A slim steel post carries a hand-turned wheel on a sculpture's drive station. This foot ties the post to the wood under it.
- Post: round mild steel bar, 11.112 mm across, upright in the middle. Its lower end may be level with the foot's underside.
- Wood: the flat top of an oak block, 81 mm square and 50.8 thick, centred under the post. The foot should not overhang it.
- Load: a 50 N push in any level direction, 231 mm above the oak, so 11.6 N m at the foot.
- The post must stand square without a fixture and never work loose.
- It stays in view, in a heated room.
- Quantity for the year: one.

Welding gives a joint that cannot loosen, so the foot is mild steel like the post. It is a laser-cut plate, 4.76 mm thick and 77 mm square, 2 mm inside the oak on every side, with 2 mm corner radii.

The central hole is 11.4 mm. The post drops through the full thickness with 0.14 mm all round, which centres it but doesn't square it: in so thin a plate it can lean about 3 degrees, or 11 mm in 200. So it is set upright with an engineer's square on the plate, tacked on four sides and checked both ways before a fillet is run round it on top. That needs no fixture.

Four 5.5 mm holes stand 31 mm out each way, close to the corners, for 4.8 x 32 pan-head screws. Tilting about one edge, the far pair works at 69.5 mm: 11,600 / 69.5 is 167 N, or 83 N a screw, with 27 mm held in oak. The oak presses back on the near edge with the same 167 N, and at 38.5 mm from the middle this bends the plate across its central hole by 6,400 N mm, about 26 MPa.

The plate is blackened after welding, so that foot, weld and post match.

The part in CadQuery (millimetres):

```python
"""Mast flange."""

import cadquery as cq

PAN_SCREW_CLEAR = 5.5
FLANGE_W, FLANGE_T, FLANGE_CORNER, FLANGE_HOLE = 77, 4.76, 2, 11.4
FLANGE_SCREWS = [(x, y) for x in (-31, 31) for y in (-31, 31)]

flange = (
    cq.Workplane("XY")
    .rect(FLANGE_W, FLANGE_W)
    .extrude(FLANGE_T)
    .edges("|Z")
    .fillet(FLANGE_CORNER)
    .faces(">Z")
    .workplane(origin=(0, 0, FLANGE_T))
    .hole(FLANGE_HOLE)
    .pushPoints(FLANGE_SCREWS)
    .hole(PAN_SCREW_CLEAR)
)

result = flange
```
